Please design the foot that carries a gear drive on a valve's neck. Datum is the stem axis, x forward along the pipe, z up from the valve's flange.

The flange is ISO 5211 F05: 65 mm pad, 35 x 3 mm recess, four M6 screws at 45° on a 50 mm circle, rising 12.4 mm above the face. A 30 mm coupling turns on the axis from z 1 upwards. The gearbox stands at z 29, reaches x 35 and y ±57.5, and overhangs to x -141. It has M4 threads at (-69, ±50); 8 mm screw heads hang to z 25.9 at (27.5, ±47.5). Clips lie level across its rim at z 55, with M2 screws at (1.5, ±62), (39, ±47), (-41, ±62) and (-51, ±62).

Stalled, the drive twists with 67 Nm. Splashed water runs down inside. Stay within 100 mm of the axis sideways. Volume: 10,000 a year.

A tray on a hollow pedestal does this in one die casting of aluminium A380. Every cast wall opens upwards or downwards and has at least 1° of draft.

The foot has a 34.9 mm spigot, 2.5 mm deep, that centres it in the recess. At 67 Nm each M6 screw carries 67 / (4 x 0.025) = 670 N. The foot's floor is only 3.5 mm thick, so bosses 14 mm high take the full 12.4 mm of screw, and ribs tie them to the walls.

The pedestal widens upwards, from 98 to 110 mm across. Its hollow top clears the gearbox's front screw heads. The tray's side walls are about 3 mm thick and stand 0.3 mm from the gearbox at the bottom. Their tops, and the bosses for the clips, end at z 55, level with the gearbox's rim. The rear is open for the overhang.

Two 4.5 mm drain holes at y ±41 lie outside the valve's 65 mm pad, so the pad cannot cover them. Alone they would not drain the middle: water also runs into the 31.6 mm hole round the coupling, and the recess below has no outlet, so it could stand up to the floor at z 3.5, 2.5 mm up the coupling. Two grooves in the foot's underside, just under 4 mm wide and 1.5 mm deep, therefore run from that hole along y to the two drains and let the water out at z 0, below the coupling. They leave 2 mm of floor above them. The grooves also cut through the spigot over its full 2.5 mm, as it would otherwise lie under their inner ends, where the die could not form them.

The model, in FreeCAD:

```python
"""Console."""

import FreeCAD as App
import Part
from FreeCAD import Vector
from math import cos, radians, sin, sqrt, tan


def polar(r, angle):
    return r * cos(radians(angle)), r * sin(radians(angle))


def paired(*points):
    """The points and their mirror images across the pipe's axis."""
    return [*points, *((x, -y, *r) for x, y, *r in reversed(points))]


RECESS_D = 35
F05 = [polar(25, a) for a in range(45, 360, 90)]
TRAY_X, TRAY_Y, TRAY_Z, WALL = (-76, 39), 61.5, 24.5, 3
FOOT_X, FOOT_Y, FLARE_X, FLARE_Y, FOOT_T = (-37.5, 36.5), 49, (-61, 37.5), 55, 3.5
F05_BOSS_Z, SPIGOT_T, FOOT_HOLE, EAR_Z = 14, 2.5, 31, 36  # top of the screws' bosses, depth of the spigot, its bore, underside of the clips' bosses
DRAINS = paired((0, 41))  # let rain and sweat out of the pedestal
GROOVE_W, GROOVE_T = 4, 1.5  # grooves under the foot, from the coupling's hole to the drains
BOX_Z = 29
DECK_Z = 55
PLATE_HOLE = 4.5
TRAY_SCREWS = paired((-69, 50))
CLIP_W = 10
CLIP_PITCH = 10
CLIP_SCREW_DEPTH = 6
CLIPS = [(1.5, 62, 90), (1.5, -62, -90), (39, 47, 0), (39, -47, 0)]  # x, y, the way outward
WIDE_CLIPS = [(-46, 62, 90), (-46, -62, -90)]
CLIP_SCREWS = [c[:2] for c in CLIPS] + [(x + s * CLIP_PITCH / 2, y) for x, y, _ in WIDE_CLIPS for s in (-1, 1)]


def outline(corners, z, inset=0):
    """A wire at height z around square (x, y, radius) corners, moved inward by the inset."""
    points = [Vector(x, y, z) for x, y, _ in corners]
    arcs = []
    for i, (_, _, radius) in enumerate(corners):
        back = (points[i - 1] - points[i]).normalize()
        ahead = (points[(i + 1) % len(points)] - points[i]).normalize()
        corner = points[i] + (back + ahead) * inset
        r = max(radius - inset, 0)
        arcs.append((corner + back * r, corner + (back + ahead) * (r * (1 - sqrt(0.5))), corner + ahead * r, r))
    edges = []
    for i, (start, middle, end, r) in enumerate(arcs):
        if r > 0:
            edges.append(Part.Arc(start, middle, end).toShape())
        edges.append(Part.LineSegment(end, arcs[(i + 1) % len(arcs)][0]).toShape())
    return Part.Wire(edges)


def rectangle(xs, ys, radius=0):
    return [(xs[i], ys[j], radius) for i, j in ((0, 0), (1, 0), (1, 1), (0, 1))]


def prism(corners, z0, z1, draft):
    """A solid from z0 to z1, up or down, narrowing by the draft."""
    inset = abs(z1 - z0) * tan(radians(draft))
    return Part.makeLoft([outline(corners, z0), outline(corners, z1, inset)], True, True)


def round_prism(x, y, d, z0, z1, draft):
    """A round solid from z0 to z1, up or down, narrowing by the draft."""
    height = abs(z1 - z0)
    return Part.makeCone(d / 2, d / 2 - height * tan(radians(draft)), height, Vector(x, y, z0), Vector(0, 0, z1 - z0))


def holes(places, d, z0, z1):
    return [Part.makeCylinder(d / 2, z1 - z0, Vector(x, y, z0)) for x, y in places]


def drilled(places, d, z0, z1):
    """Blind holes, down from z0 to z1, that end in the drill's point."""
    drills = []
    for x, y in places:
        shank = Part.makeCylinder(d / 2, z0 - z1, Vector(x, y, z1))
        point = Part.makeCone(0, d / 2, 0.3 * d, Vector(x, y, z1 - 0.3 * d))
        drills.append(shank.fuse(point))
    return drills


def clip_outline(wide, reach):
    half = (CLIP_W + CLIP_PITCH * wide) / 2
    return paired((CLIP_W / 2, half, CLIP_W / 2 - 0.1), (-reach, half, 1.2))


def frustum(z0, z1, inset=0):
    """The pedestal between two heights, inset by its wall."""
    def section(z):
        x0, x1, y = (a + (b - a) * z / TRAY_Z for a, b in zip((*FOOT_X, FOOT_Y), (*FLARE_X, FLARE_Y)))
        return outline(rectangle((x0 + 1.4 * inset, x1 - inset), (inset - y, y - inset), 1.5), z)
    return Part.makeLoft([section(z0), section(z1)], True, True)


def tray_room():
    return prism(rectangle((TRAY_X[0] - 10, TRAY_X[1] - WALL + 0.2), (WALL - TRAY_Y, TRAY_Y - WALL), 2), DECK_Z, BOX_Z, 1.5)


def console_casting():
    room = frustum(FOOT_T, BOX_Z, WALL)
    room = room.cut([round_prism(x, y, 12.5, FOOT_T, F05_BOSS_Z, 2) for x, y in F05])
    # ribs from the bosses to the walls
    room = room.cut([prism(rectangle((x - 1.6, x + 1.6), (y, y * 3.2)), FOOT_T, F05_BOSS_Z - 2, 2) for x, y in F05])

    tray = prism(rectangle(TRAY_X, (-TRAY_Y, TRAY_Y), 1.5), DECK_Z, TRAY_Z, 1)
    ears = []
    for wide, clips in enumerate((CLIPS, WIDE_CLIPS)):
        for x, y, way in clips:
            ear = prism(clip_outline(wide, 6), DECK_Z, EAR_Z, 1.5)
            ear.Placement = App.Placement(Vector(x, y, 0), App.Rotation(Vector(0, 0, 1), way))
            ears.append(ear)
    casting = tray.fuse(ears + [frustum(0, TRAY_Z)])
    casting = casting.cut(tray_room())
    casting = casting.cut(room)
    casting = casting.fuse(round_prism(0, 0, RECESS_D - 0.1, 0, -SPIGOT_T, 2))
    casting = casting.cut(round_prism(0, 0, FOOT_HOLE + 0.6, FOOT_T, -SPIGOT_T, 2.5))
    # both grooves in one cut, through the spigot too, so that the die can form them
    casting = casting.cut(prism(rectangle((-GROOVE_W / 2, GROOVE_W / 2), (-DRAINS[0][1], DRAINS[0][1])), -SPIGOT_T, GROOVE_T, 1))
    return casting.removeSplitter()


console = console_casting()
console = console.cut(holes(F05, 6, 0, F05_BOSS_Z))  # ISO 5211 F05: 4 x M6 on 50
console = console.cut(holes(TRAY_SCREWS, PLATE_HOLE, TRAY_Z, BOX_Z))
console = console.cut(holes(DRAINS, PLATE_HOLE, 0, FOOT_T))
console = console.cut(drilled(CLIP_SCREWS, 2, DECK_Z, DECK_Z - CLIP_SCREW_DEPTH))

result = console.removeSplitter()
Part.show(result)
```
